At the end of a welding robot's forearm, this housing swings with the bend axis and carries the roll drive; the datum is the point where the two axes cross. The bend drive's output face lies 64 mm to the right, with a 54 mm spigot and six M3 threads on a 44 mm circle, three above and three below in steps of 25 degrees, and the roll drive seats 72 mm forward, with a 72 mm pilot, a 90 mm flange and eight M3 screws on an 81 mm circle; a shaft with a mitre gear enters along the bend axis and turns a lay shaft parallel to the roll axis, 46 mm to the right, in a 28 mm bearing. A 14 mm torch cable must pass freely along the roll axis inside a 28 mm guard tube, the bend drive gives up to 34 N m, grease must stay in and spatter out, and 300 a year are wanted.

The cable claims the middle, so everything else stands beside it or round it: a disc on the bend drive, a neck that holds the gears, and a ring round the roll drive. The shape is hollow and curved, which suits sand-cast A356, heat treated, with the mould parted through both axes.

The ring is 104 mm across, which leaves 6 mm of wall round the 92 mm room for the drive's flange. The neck is 70 mm high. The lay shaft's bore is 28 mm from the rear and narrows to 26 mm, so its edge is the bearing's shoulder.

The six M3 screws go in from the left through deep counterbores, with 8 mm of metal under them. At 2 N m each clamps about 3.3 kN, and 6 × 3,300 × 0.15 × 0.022 = 65 N m of friction exceeds the drive's 34. A pin hole sets the angle. Four threaded ports let grease into and out of both gear rooms.

The part in build123d (millimetres):

```python
"""Wrist housing."""

import functools
import math
from collections import namedtuple
from build123d import *

DRAFT, STOCK, LEAD_IN, DRILL_POINT = 1.1, 3, 0.5, 0.182  # foundry draft, machining stock, chamfer of a seat, height of a drill's point over its diameter
PITCH = {3: 0.5, 4: 0.7, 5: 0.8, 6: 1, 8: 1.25, 10: 1.5, 12: 1.75, 32: 1.5}
CLEAR = {3: 3.4, 4: 4.5, 5: 5.5, 6: 6.6, 8: 9, 10: 11}
PRESS = -0.02
MILLED = 0.02  # a pilot too large for the boring head is milled to the middle of H7
FINE, TAPER_PLUG, COUNTERSINK = 1, 8, 2.24  # pitch and length of a DIN 906 plug; an ISO 10642 head over its thread
MARK = 5
MARK_DEEP = 3
HUB_DOWEL = 10
J5_SEAT = -81
WRIST_FACE = -66
WRIST_DISC_D = 96
RING_D = 104
RING_REAR = 29
RING_FRONT = 86
FLANGE_D = 88
J6_SEAT = 72
J6_GEAR_AT = 37
J6_MODULE = 1
J6_TEETH = (23, 69)
CAP_AT = -48
J6_GUARD_D = 28
J6_GUARD_FACE = 26
Reducer = namedtuple("Reducer", "d flange pcd count bolt pilot back out_d out bore ratio grams name")
RV_J1 = Reducer(250, 22, 233, 12, 10, 215, -28, 190, 41, 60, 50, 15000, "cycloidal reducer, hollow, 250 across, 50 to 1, 980 N m, with main bearings and seals")
RV_J2 = Reducer(222, 20, 206, 12, 8, 190, -36, 160, 38, 32, 121, 13000, "cycloidal reducer, 222 across, 121 to 1, 784 N m, with main bearings and seals")
RV_J3 = Reducer(159, 16, 146, 12, 6, 130, -30, 108, 32, 32, 105, 5500, "cycloidal reducer, 159 across, 105 to 1, 412 N m, with main bearings and seals")
WAVE_J4 = Reducer(144, 12, 132, 8, 5, 120, -6, 100, 48, 55, 30, 3000, "strain wave reducer, large-bore hollow unit 32, 30 to 1, 30 N m, bore 55, crossed roller bearing for 130 N m")
WAVE_J5 = Reducer(80, 7, 72, 8, 3, 62, -17, 54, 17, 19, 50, 650, "strain wave reducer, flat hollow unit 17, 50 to 1, 16 N m, bore 19")
WAVE_J6 = Reducer(90, 7, 81, 8, 3, 72, -22, 64, 16, 30, 30, 850, "strain wave reducer, large-bore hollow unit 20, 30 to 1, 15 N m, bore 30")
Ends = namedtuple("Ends", "out_pcd out_bolt end end_d end_pcd end_bolt")
ENDS = {WAVE_J4: Ends(76, 5, -14, 76, 66, 4), WAVE_J5: Ends(44, 3, -23, 32, 25.5, 3), WAVE_J6: Ends(52, 4, -27, 44, 37, 3)}


def point(axis, level, spot):
    a, b = spot
    return Vector({"X": (level, a, b), "Y": (a, level, b), "Z": (a, b, level)}[axis])


def outward(way):
    return point(way[1], 1 if way[0] == "+" else -1, (0, 0))


def on(way, level, spot=(0, 0)):
    """The place at a spot of the face that looks along way, with z out of that face."""
    return Plane(point(way[1], level, spot), (0, 1, 0) if way[1] == "X" else (1, 0, 0), outward(way)).location


def polar(radius, angle, about=(0, 0)):
    return about[0] + radius * math.cos(math.radians(angle)), about[1] + radius * math.sin(math.radians(angle))


def ring(pcd, count, start=0, about=(0, 0)):
    return [polar(pcd / 2, start + 360 * k / count, about) for k in range(count)]


def clusters(pcd, start, spread, about=(0, 0)):
    """Three groups of bolts, one on each post of a reducer's carrier."""
    return [polar(pcd / 2, start + 120 * k + turn, about) for k in range(3) for turn in spread]


def oblong(a0, a1, b0, b1, r):
    """An outline is a list of discs (a, b, radius), anticlockwise, joined by their tangents; a hollow corner has a negative radius."""
    return [(a1 - r, b0 + r, r), (a1 - r, b1 - r, r), (a0 + r, b1 - r, r), (a0 + r, b0 + r, r)]


def outline(discs, axis="Z", level=0, inset=0):
    discs = [(a, b, r - inset) for a, b, r in discs]
    if len(discs) == 1:
        return Wire.make_circle(discs[0][2], Plane(on("+" + axis, level, discs[0][:2])))
    normals = [math.degrees(math.atan2(q[1] - p[1], q[0] - p[0]) - math.acos((p[2] - q[2]) / math.dist(p[:2], q[:2]))) for p, q in zip(discs, discs[1:] + discs[:1])]
    edges = []
    for k, (disc, ahead) in enumerate(zip(discs, discs[1:] + discs[:1])):
        sweep = (normals[k] - normals[k - 1]) % 360 - 360 * (disc[2] < 0)
        arc = [point(axis, level, polar(disc[2], normals[k - 1] + sweep * t, disc)) for t in (0, 0.5, 1)]
        edges += [Edge.make_three_point_arc(*arc), Edge.make_line(arc[2], point(axis, level, polar(ahead[2], normals[k], ahead)))]
    return Wire(edges)


def prism(axis, discs, start, end, inset=0):
    return Solid.extrude(Face(outline(discs, axis, start, inset)), point(axis, end - start, (0, 0)))


def softened(solid, axis, edge):
    """Rounds the rims at the low and the high end."""
    for end, radius in zip((0, -1), edge):
        if radius:
            solid = solid.fillet(radius, solid.faces().filter_by(GeomType.PLANE).sort_by(getattr(Axis, axis))[end].edges())
    return solid


def drafted(axis, discs, low, parting, high, edge=(0, 0), inset=0, draft=DRAFT):
    """A cast body that has the outline at the parting and draws away from it to both ends."""
    levels = sorted({low, high} | ({parting} if low < parting < high else set()))
    wires = [outline(discs, axis, level, inset + abs(level - parting) * math.tan(math.radians(draft))) for level in levels]
    return softened(Solid.make_loft(wires, ruled=True), axis, edge)


def spun(axis, profile, spot=(0, 0)):
    """A round body from its half section (radius, level)."""
    corners = [point(axis, level, (spot[0] + r, spot[1])) for r, level in profile]
    return Solid.revolve(Face(Wire.make_polygon(corners)), 360, Axis(point(axis, 0, spot), point(axis, 1, (0, 0))))


def rod(axis, d, start, end, spot=(0, 0)):
    return Solid.make_cylinder(d / 2, abs(end - start), Plane(on("+" + axis, min(start, end), spot)))


Cut = namedtuple("Cut", "kind way level shape size depth cored fine spare", defaults=(0, 0, 0))


def faced(way, level, discs, stock=2 * STOCK):
    """An open face, finished at level."""
    return Cut("face", way, level + (stock if way[0] == "+" else -stock), discs, 0, stock)


def pocket(way, level, discs, depth, rim=0):
    """rim: the width that has metal, where the middle is open."""
    return Cut("pocket", way, level, discs, 0, depth, rim)


def bored(way, level, d, depth, spots=((0, 0),), cored=0):
    return Cut("bore", way, level, spots, d, depth, cored)


def seat(way, level, d, depth, spots=((0, 0),), cored=0):
    """A bore with a lead-in: bored to H7 up to 100."""
    return Cut("seat", way, level, spots, d + MILLED * (d > 100), depth, cored)


def sunk(way, level, spots, d, depth):
    """A flat-bottomed counterbore or spot face."""
    return Cut("counterbore", way, level, spots, d, depth)


def drilled(way, level, spots, d, depth):
    return Cut("drill", way, level, spots, d, depth)


def reamed(way, level, spots, d, depth, spare=1):
    """spare: how much deeper the drill goes."""
    return Cut("ream", way, level, spots, d, depth, spare=spare)


def tapped(way, level, spots, m, depth):
    return Cut("tap", way, level, spots, m, depth)


def port(way, level, spots, m, depth=TAPER_PLUG + 3):
    """For a DIN 906 taper plug, which sits flush."""
    return Cut("tap", way, level, spots, m, depth, fine=FINE)


def zero_mark(way, level, start, end, angle=0, about=(0, 0), depth=MARK_DEEP):
    """A notch along a radius of an axis."""
    return pocket(way, level, turned_by(oblong(start, end, -MARK / 2, MARK / 2, MARK / 2 - 0.1), angle, about), depth)


def pitch_of(cut):
    return cut.fine or PITCH[cut.size]


def pilot_hole(cut):
    """Diameter and full depth of the drill that goes first."""
    if cut.kind == "tap":
        return round((cut.size - pitch_of(cut)) / 0.05) * 0.05, cut.depth + 2 * pitch_of(cut)
    return (round(cut.size) - 0.2, cut.depth + cut.spare) if cut.kind == "ream" else (CLEAR[cut.size] if cut.kind == "countersink" else cut.size, cut.depth)


def cutters(cut):
    if cut.kind in ("face", "pocket", "outline"):
        ends = cut.level, cut.level - (cut.depth if cut.way[0] == "+" else -cut.depth)
        inside = prism(cut.way[1], cut.shape, *ends)
        return [rod(cut.way[1], cut.size + 1, *ends) - inside if cut.kind == "outline" else inside]
    r, (core, deep) = cut.size / 2, pilot_hole(cut)
    wall = [(r + LEAD_IN, 0), (r, -LEAD_IN), (r, -cut.depth)] if cut.kind == "seat" else [(r, 0), (r, -cut.depth)]
    if cut.kind in ("tap", "ream"):
        wall += [(core / 2, -level) for level in sorted({cut.depth, deep})]
    if cut.kind == "countersink":
        wall = [(COUNTERSINK * r, 0), (core / 2, core / 2 - COUNTERSINK * r), (core / 2, -deep)]
    tip = DRILL_POINT * core if cut.kind in ("tap", "ream", "drill") and core <= 25 else 0
    tool = spun("Z", [(0, 0), *wall, (0, -deep - tip)])
    return [tool.moved(on(cut.way, cut.level, spot)) for spot in cut.shape]


def machine(cuts):
    """Takes the features out of the part that is being built."""
    for kinds in (("face", "pocket", "outline"), ("bore", "counterbore", "back face"), ("seat",), ("drill", "ream", "tap", "countersink")):
        if tools := [tool for cut in cuts.values() if cut.kind in kinds for tool in cutters(cut)]:
            add(tools, mode=Mode.SUBTRACT)


def case_bolts(unit, about=(0, 0)):
    return ring(unit.pcd, unit.count, 180 / unit.count, about)


def shifted(spots, by):
    return [(a + by[0], b + by[1], *rest) for a, b, *rest in spots]


def grown(discs, by):
    return [(a, b, r + by) for a, b, r in discs]


def turned_by(spots, angle, about):
    return [(*polar(math.hypot(a, b), math.degrees(math.atan2(b, a)) + angle, about), *rest) for a, b, *rest in spots]


LAY_SHAFT = (-J6_MODULE * sum(J6_TEETH) / 2, 0)
OUTPUT_BOLTS = {
    RV_J1: clusters(166, 95, (-16, 0, 16)),
    RV_J2: clusters(98, 93, (-12, 12)) + clusters(136, 93, (-9, 9)),
    RV_J3: clusters(82, 90, (-24, 0, 24)),
    WAVE_J4: ring(ENDS[WAVE_J4].out_pcd, 8),
    WAVE_J5: [polar(ENDS[WAVE_J5].out_pcd / 2, side + turn) for side in (90, 270) for turn in (-25, 0, 25)],
    WAVE_J6: ring(ENDS[WAVE_J6].out_pcd, 6),
}
Dowels = namedtuple("Dowels", "spot d length")
OUTPUT_DOWELS = {
    RV_J1: Dowels(polar(83, 35), HUB_DOWEL, 24),
    RV_J2: Dowels(polar(64, 33), HUB_DOWEL, 24),
    RV_J3: Dowels(polar(41, 30), HUB_DOWEL, 24),
    WAVE_J4: Dowels(polar(ENDS[WAVE_J4].out_pcd / 2 + 2, 22.5), 4, 10),
    WAVE_J5: Dowels(polar(ENDS[WAVE_J5].out_pcd / 2 + 1, -40), 3, 8),
    WAVE_J6: Dowels(polar(ENDS[WAVE_J6].out_pcd / 2, 30), 4, 10),
}


def dowel_hole(way, level, unit, spare=1):
    (a, b), d, length = OUTPUT_DOWELS[unit]
    spot = a, -b if way == "-Y" else b  # a reducer that faces left lies upside down
    return reamed(way, level, [spot], d + PRESS, length / 2 + 0.5, spare)


J5_OUTPUT = J5_SEAT + WAVE_J5.out
J5_MARK = 55
LAY_BEARING_AT, WRIST_INNER, WRIST_NECK, SLEEVE_FLANGE_D, SLEEVE_SEAT = 26, -27, 35, 38, 2.5
SLEEVE_SCREWS, J6_GUARD_SCREWS, MITRE_GREASE, SPUR_GREASE = ring(30.5, 2, 90), ring(37, 3), (20, LAY_SHAFT[0]), (J6_GEAR_AT + 7, 0)
WRIST_GRIP, THICK_WASHER, J6_LINER_SCREWS = 8, (7, 4), ring(39, 3, 60)  # the wall under the J5 screws, and their hard washers' outside and thickness
CAP_GLAND = (30.4, 2)
CAP_SCREWS = [(0, -19), (0, 19)]
CAP_OUTLINE = [disc for spot in CAP_SCREWS for disc in ((*spot, 4), (0, 0, 17.5))]
WRIST_CUTS = {
    "J5 face": faced("-Y", WRIST_FACE, [(0, 0, WRIST_DISC_D / 2 + 1)], STOCK + 0.5),
    "J5 pilot": seat("-Y", WRIST_FACE, WAVE_J5.out_d, J5_OUTPUT - WRIST_FACE),
    "sleeve's seat": seat("-Y", J5_OUTPUT, SLEEVE_FLANGE_D, SLEEVE_SEAT),
    "sleeve's screws": tapped("-Y", J5_OUTPUT + SLEEVE_SEAT, SLEEVE_SCREWS, 3, 6.5),
    "J5 dowel": dowel_hole("-Y", J5_OUTPUT, WAVE_J5),
    "J5 zero mark": zero_mark("-Y", WRIST_FACE, WRIST_DISC_D / 2 - 6, WRIST_DISC_D / 2 + 6, J5_MARK),
    "mitre gear's room": sunk("-Y", J5_OUTPUT + SLEEVE_SEAT, [(0, 0)], 24, 12.5),
    "J5 bolt holes": drilled("-Y", J5_OUTPUT, OUTPUT_BOLTS[WAVE_J5], CLEAR[3], WRIST_GRIP + 1),
    "J5 counterbores": sunk("+Y", WRIST_INNER + 1, OUTPUT_BOLTS[WAVE_J5], THICK_WASHER[0] + 0.5, WRIST_INNER + 1 - J5_OUTPUT - WRIST_GRIP),
    "cap's face": faced("-X", CAP_AT, shifted(grown(CAP_OUTLINE, 3.5), LAY_SHAFT), STOCK + 0.5),
    "pinion's room": sunk("-X", CAP_AT, [LAY_SHAFT], 26, J6_GEAR_AT + 11 - CAP_AT),  # its edge is the shoulder of the 6001 bearing
    "O-ring's recess": seat("-X", CAP_AT, *CAP_GLAND, [LAY_SHAFT]),
    "lay shaft's bore": seat("-X", CAP_AT + CAP_GLAND[1], 28.02, LAY_BEARING_AT + 8 - CAP_AT - CAP_GLAND[1], [LAY_SHAFT], cored=26),
    "cap's screws": tapped("-X", CAP_AT, shifted(CAP_SCREWS, LAY_SHAFT), 3, 8),
    "front face": faced("+X", RING_FRONT, [(0, 0, RING_D / 2)], STOCK + 0.5),
    "J6 flange's room": bored("+X", RING_FRONT, WAVE_J6.d + 2, RING_FRONT - J6_SEAT, cored=66),
    "J6 pilot": seat("+X", J6_SEAT, WAVE_J6.pilot, J6_SEAT - RING_REAR - 6, cored=22),
    "guard tube's face": bored("-X", J6_GUARD_FACE - 4, 48, 4, cored=22),
    "guard tube's seat": seat("-X", J6_GUARD_FACE, J6_GUARD_D, RING_REAR + 10 - J6_GUARD_FACE, cored=22),
    "guard tube's screws": tapped("-X", J6_GUARD_FACE, J6_GUARD_SCREWS, 3, 6),
    "liner's screws": tapped("-X", J6_GUARD_FACE, J6_LINER_SCREWS, 3, 6),
    "J6 zero mark": zero_mark("+X", RING_FRONT, FLANGE_D / 2 - 2, RING_D / 2 + 6),
    "mitre gears' grease inlet": port("+Z", WRIST_NECK, [MITRE_GREASE], 8, 10),
    "mitre gears' grease outlet": port("-Z", -WRIST_NECK, [MITRE_GREASE], 8, 10),
    "mitre gears' grease way": drilled("+Z", WRIST_NECK, [MITRE_GREASE], 5, 2 * WRIST_NECK - 10),
    "spur gears' grease inlet": port("+Z", RING_D / 2, [SPUR_GREASE], 8, 15),
    "spur gears' grease outlet": port("-Z", -RING_D / 2, [SPUR_GREASE], 8, 15),
    "J6 reducer's screws": tapped("+X", J6_SEAT, case_bolts(WAVE_J6), 3, 8),
}


@functools.cache
def wrist_skin():
    r = RING_D / 2
    with BuildPart() as skin:
        add(spun("X", [(0, RING_REAR), (r - 9, RING_REAR), (r - 3, RING_REAR + 2.5), (r, RING_REAR + 9), (r, RING_FRONT + STOCK), (0, RING_FRONT + STOCK)]))
        add(spun("Y", [(0, WRIST_FACE - STOCK), (WRIST_DISC_D / 2, WRIST_FACE - STOCK), (WRIST_DISC_D / 2, -57), (38, -52), (33, WRIST_INNER - 4), (29, WRIST_INNER), (0, WRIST_INNER)]))
        add(drafted("Z", oblong(0, 62, -64.5, WRIST_INNER - 1, 9), -WRIST_NECK, 0, WRIST_NECK, edge=(8, 8)))  # neck
        web = prism("X", [(0, 0, r - 1), (-55, WRIST_NECK - 9, 8), (-55, 9 - WRIST_NECK, 8)], RING_REAR, RING_FRONT)
        add(web & drafted("Z", oblong(RING_REAR + 5, 60, -80, 0, 4), -r, 0, r))  # blends the neck into the ring
        add([prism("X", shifted(grown(CAP_OUTLINE, 1), LAY_SHAFT), CAP_AT - STOCK, 0), rod("X", 46, J6_GUARD_FACE - 2.5, RING_REAR + 1)])
    return skin.part


@functools.cache
def wrist_room():
    return spun("X", [(0, RING_REAR - 20), (11, RING_REAR - 20), (11, RING_REAR + 6 + STOCK), (33, RING_REAR + 6 + STOCK), (33, RING_FRONT + 35), (0, RING_FRONT + 35)])


@functools.cache
def wrist_casting():
    return wrist_skin().cut(wrist_room())


with BuildPart() as wrist:
    add(wrist_casting())
    machine(WRIST_CUTS)

result = wrist.part
```
